Needed at 3,000 a year, this seal keeps dust and splashing water out of a servo motor's rear wiring chamber, at about 100 °C, and must survive the cover being taken off for service. It lies on a ledge 3.3 mm wide round the chamber's mouth, which is a 117.4 mm circle crossed by two arms of 130.6 by 46 mm, all centred on the shaft's axis; the recess wall round the ledge leans in by 0.23 mm at its foot. The cover stops 1.35 mm above the ledge on four 9 mm feet at 33 by 60.5 mm from the axis, repeated every quarter turn, and it is too lightly built to squeeze a hard seal.

A light cover on four screws needs a soft seal, so this is closed-cell silicone sponge, which also stands the heat. It is cut from sheet on a steel-rule die.

The sheet is 2 mm thick. Closed to 1.35 mm, it is squeezed by 0.65/2, about a third, which takes up unevenness in two cast faces.

The band follows the mouth all the way round without a break and passes inside the four feet, so no screw hole goes through the seal. Its outer edge lies 3 mm outside the mouth, just within the foot of the recess wall. Its inner edge reaches 0.5 mm into the opening, which makes the band 3.5 mm wide and keeps the ledge's inner edge covered if it lies a little off centre.

The part in FreeCAD (millimetres):

```python
"""Lid gasket."""

import math
import FreeCAD as App
import Part
from FreeCAD import Vector

CHAMBER_D = 117.4
CHAMBER_ARM_W = 46
CHAMBER_W = 130.6
LEDGE = 3.3
GASKET_T = 2
GASKET_PLAY = 0.3


def polar(radius, angle):
    return Vector(radius * math.cos(math.radians(angle)), radius * math.sin(math.radians(angle)), 0)


def chamber_outline(grow=0.0):
    """The feedback chamber's mouth, grown."""
    radius = CHAMBER_D / 2 + grow
    x = CHAMBER_W / 2 + grow
    y = CHAMBER_ARM_W / 2 + grow
    corner_r = 3 + grow
    root = math.sqrt(radius**2 - y**2)  # where the arm's sides meet the circle
    low = Vector(x - corner_r, -y + corner_r, 0)
    high = Vector(x - corner_r, y - corner_r, 0)

    # One arm and the arc to the next, repeated around the centre
    quarter = [
        Part.LineSegment(Vector(root, -y, 0), low + Vector(0, -corner_r, 0)),
        Part.Arc(low + Vector(0, -corner_r, 0), low + polar(corner_r, -45), low + Vector(corner_r, 0, 0)),
        Part.LineSegment(low + Vector(corner_r, 0, 0), high + Vector(corner_r, 0, 0)),
        Part.Arc(high + Vector(corner_r, 0, 0), high + polar(corner_r, 45), high + Vector(0, corner_r, 0)),
        Part.LineSegment(high + Vector(0, corner_r, 0), Vector(root, y, 0)),
        Part.Arc(Vector(root, y, 0), polar(radius, 45), Vector(y, root, 0)),
    ]
    edges = [
        curve.toShape().rotated(Vector(0, 0, 0), Vector(0, 0, 1), 90 * k)
        for k in range(4)
        for curve in quarter
    ]
    return Part.Face(Part.Wire(edges))


gasket = chamber_outline(LEDGE - GASKET_PLAY).extrude(Vector(0, 0, GASKET_T))
gasket = gasket.cut(chamber_outline(-0.5).extrude(Vector(0, 0, GASKET_T)))

result = gasket
Part.show(result)
```
